Users read the angle of a sander's mitre gauge where this part meets the scale on the turning head. It sits on a steel bar 19 mm wide, whose top is the datum and has an M4 thread 96 mm behind the head's pivot; the bar ends at 107 mm. The head is a half disc of 80 mm radius with a rim 20 mm high and 7 mm wide, and its tick marks run across the top of that rim every 5 degrees. The head must turn freely underneath, the reading must be adjustable to true zero, and there is one on each of 1,500 gauges a year.

The pointer has to climb from the bar, pass the rim and reach over it, which a strip with two bends does. It is 1.5 mm DC01, 12 mm wide, so it stays within the bar's width. It is laser cut, bent at a 1.5 mm inside radius and zinc plated.

The upright part stands 2.75 mm outside the head. The upper arm passes 0.75 mm above the rim, close enough to read without much parallax, and its tip reaches 5 mm in over the ticks. The end is cut to a shallow point, 2 mm deep.

Ticks of 5 degrees are 7 mm apart at 80 mm radius. One screw in a 4.5 mm hole holds the pointer, so it can be swung a little to zero before tightening.

CAD program (FreeCAD, mm):

```python
"""Mitre pointer."""

import FreeCAD as App
import Part
from FreeCAD import Vector

SHEET, SHEET_R = 1.5, 1.5  # sheet thickness, inside bend radius
CLEAR = {4: 4.5, 5: 5.5, 6: 6.6, 8: 9}  # clearance holes
HEAD_RIM_H = 20
FENCE_H = 54
INDEX_W, INDEX_NOSE, INDEX_SCREW_Y = 12, 2, -96
INDEX_SECTION = [(INDEX_SCREW_Y - 6, SHEET / 2), (-83.5, SHEET / 2), (-83.5, HEAD_RIM_H + 1.5), (-75, HEAD_RIM_H + 1.5)]

(end, low), (web, _), (_, high), (tip, _) = INDEX_SECTION
t = SHEET / 2

section = [
    (end, low - t),
    (web + t, low - t),
    (web + t, high - t),
    (tip, high - t),
    (tip, high + t),
    (web - t, high + t),
    (web - t, low + t),
    (end, low + t),
]
profile = Part.makePolygon([Vector(-INDEX_W / 2, y, z) for y, z in section + section[:1]])
pointer = Part.Face(profile).extrude(Vector(INDEX_W, 0, 0))

# bends: inner radius, then outer radius
for y, z, r in [
    (web - t, low + t, SHEET_R),
    (web + t, high - t, SHEET_R),
    (web + t, low - t, SHEET_R + SHEET),
    (web - t, high + t, SHEET_R + SHEET),
]:
    corner = Vector(0, y, z)
    edge = min(pointer.Edges, key=lambda e: e.CenterOfMass.distanceToPoint(corner))
    pointer = pointer.makeFillet(r, [edge])

# pointed nose
outline = [
    (0, tip),
    (INDEX_W / 2, tip - INDEX_NOSE),
    (INDEX_W / 2, tip + INDEX_NOSE),
    (-INDEX_W / 2, tip + INDEX_NOSE),
    (-INDEX_W / 2, tip - INDEX_NOSE),
]
nose = Part.Face(Part.makePolygon([Vector(x, y, 0) for x, y in outline + outline[:1]])).extrude(Vector(0, 0, FENCE_H))
screw_hole = Part.makeCylinder(CLEAR[4] / 2, FENCE_H, Vector(0, INDEX_SCREW_Y, 0))

result = pointer.cut(nose).cut(screw_hole)
Part.show(result)
```
